The lower end of a drag chain must be anchored to the right side of a printer's tool dock. The dock moves up and down, and the chain curls with it.

Positions count from the front one of two M3 screws in the dock's side; the second is 38 mm behind it at the same height.

- The chain's end bracket is 23 mm wide and sits with its sole facing down, 16.6 mm below the screws. Its two M3 holes are 19.5 mm out from the dock's side, 8.9 and 18.9 mm back. Its screws enter from above.
- Leads leave the bracket rearwards and enter the dock by an opening that begins 44 mm back, 4 to 18 mm below the screws. Keep it free.
- The chain may pull with 20 N.
- The bracket's screws must go in and out from above, with no loose nut to hold underneath.
- Make 100 a year.

A level shelf below an upright screw face is an angle, so I laser-cut it from 2 mm steel, fold it once and powder coat it.

The upright leg is 23 mm high and 48 mm long. It ends 5 mm behind the rear screw, 1 mm before the opening for the leads. The level leg reaches 31 mm out and supports the full width of the chain's bracket.

A 20 N pull, 19.5 mm out, bends the fold with 20 x 19.5 / 32 = 12 MPa, so it needs no gusset.

The bracket's screws go into two M3 clinch nuts pressed in from below. Nobody has to hold a nut there, and this end of the chain comes off with one hex key.

The model, in build123d:

```python
"""Chain angle. Takes the Z chain's lower end.
The origin lies on the dock's side, midway between its two screws and 18.6 mm below them, level with the angle's underside. x points out from the dock, y to the rear, z up."""

import functools
import math
from typing import NamedTuple
from build123d import *

X, Y, Z = Vector(1, 0, 0), Vector(0, 1, 0), Vector(0, 0, 1)
ZERO = Vector(0, 0, 0)
CUT = Mode.SUBTRACT
PITCH = {2: 0.4, 2.5: 0.45, 3: 0.5, 4: 0.7, 5: 0.8, 6: 1.0}
CLEARANCE = {2: 2.4, 2.5: 2.9, 3: 3.4, 4: 4.5, 5: 5.5, 6: 6.6}
CLINCH = {3: (4.2, 6.3, 1.5), 4: (5.4, 7.9, 2), 5: (6.4, 8.7, 2)}  # shank, body, height
DRILL_POINT = 118
CHAIN_PITCH = 20
CHAIN_W = 23
CHAIN_FLOOR = 9.5
CHAIN_SOLE = 5
CHAIN_NUT_FLOOR = 2.1
CHAIN_HOLES = (9, 19)
CHAIN_CAMBER, CHAIN_R = 3, 28  # a link bends back by so many degrees, and forward to this radius; its stops are not drawn
SHELF_TOP = 351
CARRIAGE_X = -50
BAR_Z = (SHELF_TOP, 366)
DOCK_W = 66
FRAME_Z, FRAME_W = (268, 276), 60.6
Z_CHAIN_HEADINGS = (-2, -4, 0, 16, 30, 41, 55, 79, 114, 152, 176)
Z_CHAIN_AT = Plane((52.5, 291, BAR_Z[1] - CHAIN_FLOOR), -Y, X)
ANGLE_T = 2
CARRIAGE = Pos(CARRIAGE_X, 0, 0)


class Screw(NamedTuple):
    """A standard screw: the face under its head, the way it points, and the thickness that it clamps."""
    name: str
    at: Vector
    along: Vector
    grip: float

    @property
    def d(self):
        return float(self.name.split(" M")[1].split("x")[0])

    @property
    def length(self):
        return float(self.name.split("x")[1])


class Bore(NamedTuple):
    """A hole from its mouth inward: drilled, tapped, reamed or a flat-bottomed seat. mouth: across its countersink or lead-in."""
    kind: str
    at: Vector
    along: Vector
    d: float
    depth: float
    through: bool = False
    mouth: float = 0

    @property
    def core(self):
        """Diameter and depth of the drill under a thread."""
        return round(self.d - PITCH[self.d], 2), self.depth + (0 if self.through else math.ceil(4 * PITCH[self.d]) / 2)


def screws(name, spots, along, grip):
    return [Screw(name, Vector(spot), along, grip) for spot in spots]


def clearance(group, thick=None, skip=0):
    """Through holes for the screws, beginning skip under their heads."""
    return [Bore("drilled", s.at + s.along * skip, s.along, CLEARANCE[s.d], thick or s.grip - skip, True, round(2.24 * s.d + 0.05, 1) if "10642" in s.name and not skip else 0) for s in group]


def clinched(group, thick):
    """Holes for the clinch nuts that the screws go into."""
    return [Bore("drilled", s.at + s.along * s.grip, s.along, CLINCH[s.d][0], thick, True) for s in group]


@functools.cache
def bore_shape(hole):
    r, point = hole.d / 2, 1 / math.tan(math.radians(DRILL_POINT / 2))
    outline = [(0, 0), (hole.mouth / 2, 0), (r, hole.mouth / 2 - r)] if hole.mouth else [(0, 0), (r, 0)]
    outline.append((r, hole.depth))
    if hole.through or hole.kind == "seat":
        outline.append((0, hole.depth))
    elif hole.kind == "tapped":
        core, depth = hole.core
        outline += [(core / 2, hole.depth), (core / 2, depth), (0, depth + point * core / 2)]
    else:
        outline.append((0, hole.depth + point * r))
    return Solid.revolve(Face(Wire.make_polygon([(x, 0, z) for x, z in outline])), 360, Axis.Z)


def drill(holes, origin=ZERO):
    """Cuts the holes in the piece that is being built about that origin."""
    for h in holes:
        add(Plane(h.at - origin, z_dir=h.along) * bore_shape(h._replace(at=None, along=None)), mode=CUT)


def slab(origin, xs, ys, zs, mode=Mode.ADD):
    """A box between limits."""
    with Locations(Vector(min(xs), min(ys), min(zs)) - origin):
        Box(*(abs(b - a) for a, b in (xs, ys, zs)), align=Align.MIN, mode=mode)


def flange(root, out, up, width, height, t):
    """A flange folded at an inner radius of one thickness. root: the middle of the bend's start, on the outer face; height counts from that face."""
    with BuildSketch(Plane(root, out, out.cross(up))) as section:
        with BuildLine():
            CenterArc((0, 2 * t), 2 * t, -90, 90)
            Polyline((2 * t, 2 * t), (2 * t, height), (t, height), (t, 2 * t))
            CenterArc((0, 2 * t), t, 0, -90)
            Line((0, t), (0, 0))
        make_face()
    extrude(section.sketch, amount=width / 2, both=True)


def about(width, middle=0):
    return middle - width / 2, middle + width / 2


def mid(limits):
    return sum(limits) / 2


class Chain(NamedTuple):
    """A drag chain from one body to another. floor: from its pivots to its brackets' soles."""
    axis: str
    plane: Plane
    headings: list
    on: str
    to: str
    radius: float = CHAIN_R
    floor: float = CHAIN_FLOOR
    camber: float = CHAIN_CAMBER

    @property
    def frame(self):
        return CARRIAGE if self.on == "carriage" else Location()

    @property
    def link_range(self):
        return -self.camber, math.ceil(2 * math.degrees(math.asin(CHAIN_PITCH / 2 / self.radius)))

    @property
    def pivots(self):
        points = [Vector(0, 0)]
        for heading in self.headings:
            points.append(points[-1] + X.rotate(Axis.Z, heading) * CHAIN_PITCH)
        return points

    @property
    def places(self):
        """The first bracket, each link, and the last bracket."""
        return [self.plane.location * Pos(at) * Rot(0, 0, heading) for at, heading in zip([ZERO, *self.pivots], (0, *self.headings, 180))]

    @property
    def bodies(self):
        return [f"{self.axis.lower()} link {k + 1}" for k in range(len(self.headings))]

    def holes(self, way):
        return [(self.places[0 if way < 0 else -1] * Pos(at)).position for at in bracket_holes(way, self.floor)]

    def nut_seats(self, way):
        return [Plane(at + Y * CHAIN_NUT_FLOOR, X, Y) for at in bracket_holes(way, self.floor)]

    def nuts(self, way):
        return [self.frame * self.places[0 if way < 0 else -1] * plane.location for plane in self.nut_seats(way)]


def bracket_holes(way, floor):
    """way is -1 for the bracket before the first link, and 1 for that after the last."""
    return [Vector(way * x, -floor) for x in CHAIN_HOLES]


Z_CHAIN = Chain("Z", Z_CHAIN_AT, Z_CHAIN_HEADINGS, "carriage", "head")
DOCK_GRIP = (DOCK_W - FRAME_W) / 2
DOCK_SIDE_SPOTS = [(y, mid(FRAME_Z)) for y in (210, 248)]
ANGLE_SCREWS = screws("ISO7380 M3x10", [(DOCK_W / 2 + ANGLE_T, y, z) for y, z in DOCK_SIDE_SPOTS], -X, DOCK_GRIP + ANGLE_T)
LOW_CHAIN_SCREWS = screws("ISO10642 M3x10", [p + Z * CHAIN_SOLE for p in Z_CHAIN.holes(1)], -Z, CHAIN_SOLE)
CHAIN_ANGLE = Vector(DOCK_W / 2, mid([s.at.Y for s in ANGLE_SCREWS]), LOW_CHAIN_SCREWS[0].at.Z - CHAIN_SOLE - ANGLE_T)
CHAIN_ANGLE_HOLES = [*clearance(ANGLE_SCREWS, ANGLE_T), *clinched(LOW_CHAIN_SCREWS, ANGLE_T)]

with BuildPart() as angle:
    slab(ZERO, (2 * ANGLE_T, Z_CHAIN_AT.origin.X + CHAIN_W / 2 - CHAIN_ANGLE.X), about(48), (0, ANGLE_T))
    flange(X * (2 * ANGLE_T), -X, Z, 48, 23, ANGLE_T)
    drill(CHAIN_ANGLE_HOLES, CHAIN_ANGLE)

result = angle.part
```
